The feed of a lunar ice drill works by two steel wires, 1 mm thick, one to push the head down and one to pull it up. Both end on this part, so that one winds on as the other pays out.

- Travel of the head: 330 mm.
- The wires run along the mast on lines 23 mm apart, and this part's axis lies midway between them.
- Each wire has a swaged end that must be held without a knot or clamp.
- Gear motor: 17 rpm, 1.2 N m rated, 2.3 peak. Its 6 mm shaft has a 0.5 mm flat and ends 2 mm past the mast's middle plane.
- The motor's mounting plate has its inner face 15 mm from that plane.
- It must draw a stuck auger out with about 100 N.
- Two a year; no grease, dusty vacuum.

Wires 23 mm apart fix the winding radius at 11.5 mm, so with 1 mm wire the barrel is 22 mm across. The pull is then 1.2 N m / 11.5 mm = 104 N, and 17 rpm moves the head at 20 mm/s.

One turn takes up 72 mm, so the travel needs 4.6 turns. The barrel is 8 mm wide, room for eight turns side by side, which leaves about three that never unwind and relieve the wire ends.

Flanges 28 mm across and 2 mm thick keep the wire on. A 1.5 mm hole through both, just outside the barrel, lets each wire through, and its swaged end sits behind the flange.

An 18 mm hub reaches toward the motor and stops 2.5 mm short of its plate. An M4 set screw in it bears on the shaft's flat.

It is turned from 7075 in one piece. Hard anodising resists the rubbing of dry steel wire.

CAD program (CadQuery, mm):

```python
"""Winch drum. z = 0 is the mast's middle."""

import cadquery as cq

WIRE_R = 11.5
DRILL_MOTOR = (28, 80, 22, 3, 6, 20)

r, barrel = DRILL_MOTOR[4] / 2 + 0.01, WIRE_R - 0.5
edge = 0.3

# Half section of a round piece, as (r, z)
drum = (
    cq.Workplane("XZ")
    .polyline([
        (r, -12.5),
        (9 - edge, -12.5), (9, -12.5 + edge),
        (9, -5),
        (14 - edge, -5), (14, -5 + edge),
        (14, -3),
        (barrel, -3),
        (barrel, 5),
        (14, 5),
        (14, 7 - edge), (14 - edge, 7),
        (r, 7),
    ])
    .close()
    .revolve(360, (0, 0), (0, 1))
)
drum = drum.cut(cq.Workplane("XZ", origin=(0, -9, -9)).circle(4 / 2).extrude(-9))
# a wire's swaged end sits behind each flange
drum = drum.cut(cq.Workplane("XY").center(WIRE_R + 0.5, 0).circle(0.75).extrude(20, both=True))

result = drum
```
